A tracked robot hangs each track drive on the side wall of its hull. The wall is only 4 mm thick and needs reinforcing on its inner face, where the gear reducer is clamped.

Datum: the drive shaft's axis and the wall.
- A bearing housing outside has a 12 mm flange and an 84.95 mm spigot, which passes through the wall into the reducer.
- Four M10 × 40 screws on a 115 mm circle, at 45 degrees to the horizontal, go through flange, wall and this part into the reducer. Its threads are 18 mm deep; use at least 12 mm.
- A ledge lies 68 mm above the axis.
- Peak torque is 420 N m. A stone in the track can put 12 kN on the sprocket, 109 mm outside the wall.
- Damp, outdoor machine.
- 600 a year.

The screws decide the thickness. Flange and wall use 16 of their 40 mm, so a 10 mm plate leaves 14 mm in the reducer, inside the 12 to 18 mm allowed. Wall and plate together put 14 mm of steel under the clamp.

The plate is 132 mm square, so its upper edge stays 2 mm under the ledge. Corners have a 20 mm radius. The bore is 85.3 mm: it clears the spigot by 0.35 mm and leaves centring to housing and reducer. Four 11 mm holes clear the screws, with about 9 mm of steel between each hole and the bore.

Everything is a flat outline, so it is laser-cut from S235, which welds readily to the hull. The stone load makes 12 kN × 0.109 m = 1.3 kN m. The plate spreads this, but beyond its edge the 4 mm wall carries it alone, and that place must be tested.

CAD program (build123d, mm):

```python
"""Drive doubler, about the drive shaft's axis. z = 0 is the face on the reducer; the hull's wall lies on z = 10."""

import math
from build123d import *

CLEAR = {3: 3.4, 4: 4.5, 5: 5.5, 6: 6.6, 8: 9, 10: 11, 12: 12.5}  # clearance holes
DOUBLER_T = 10
DRIVE_PCD = 115
SPIGOT_D = 84.95


def block(x, y, z, radius=0.0, along=Axis.Z):
    """A box between limits (a number: that size about 0), its edges along one axis rounded."""
    lo, hi = zip(*[sorted(v) if isinstance(v, tuple) else (-v / 2, v / 2) for v in (x, y, z)])
    box = Solid.make_box(*(b - a for a, b in zip(lo, hi)), Plane(lo))
    return box.fillet(radius, box.edges().filter_by(along)) if radius else box


def rod(d, x, y, z):
    """A cylinder along the one coordinate that is given as (from, to)."""
    p, q = (Vector(*(v[k] if isinstance(v, tuple) else v for v in (x, y, z))) for k in (0, 1))
    return Solid.make_cylinder(d / 2, (q - p).length, Plane(origin=p, z_dir=q - p))


def bore(d, place, deep=12.0):
    """A cylinder along a place's z, reaching deep to both sides."""
    return place * rod(d, 0, 0, (-deep, deep))


def cut(*solids):
    """Takes solids out of the piece that is being built."""
    add(list(solids), mode=Mode.SUBTRACT)


def circle_of(d, count, start=45.0):
    """Points evenly spaced on a circle."""
    return [(d / 2 * math.cos(a), d / 2 * math.sin(a)) for a in (math.radians(start + 360 * k / count) for k in range(count))]


def worked(blank, *holes):
    """A piece from a blank, less its holes and cut-outs."""
    with BuildPart() as piece:
        add(blank)
        if holes:
            cut(*holes)
    return piece.part


result = worked(block(132, 132, (0, DOUBLER_T), 20), bore(SPIGOT_D + 0.35, Pos()), *[bore(CLEAR[10], Pos(*p)) for p in circle_of(DRIVE_PCD, 4)])
```
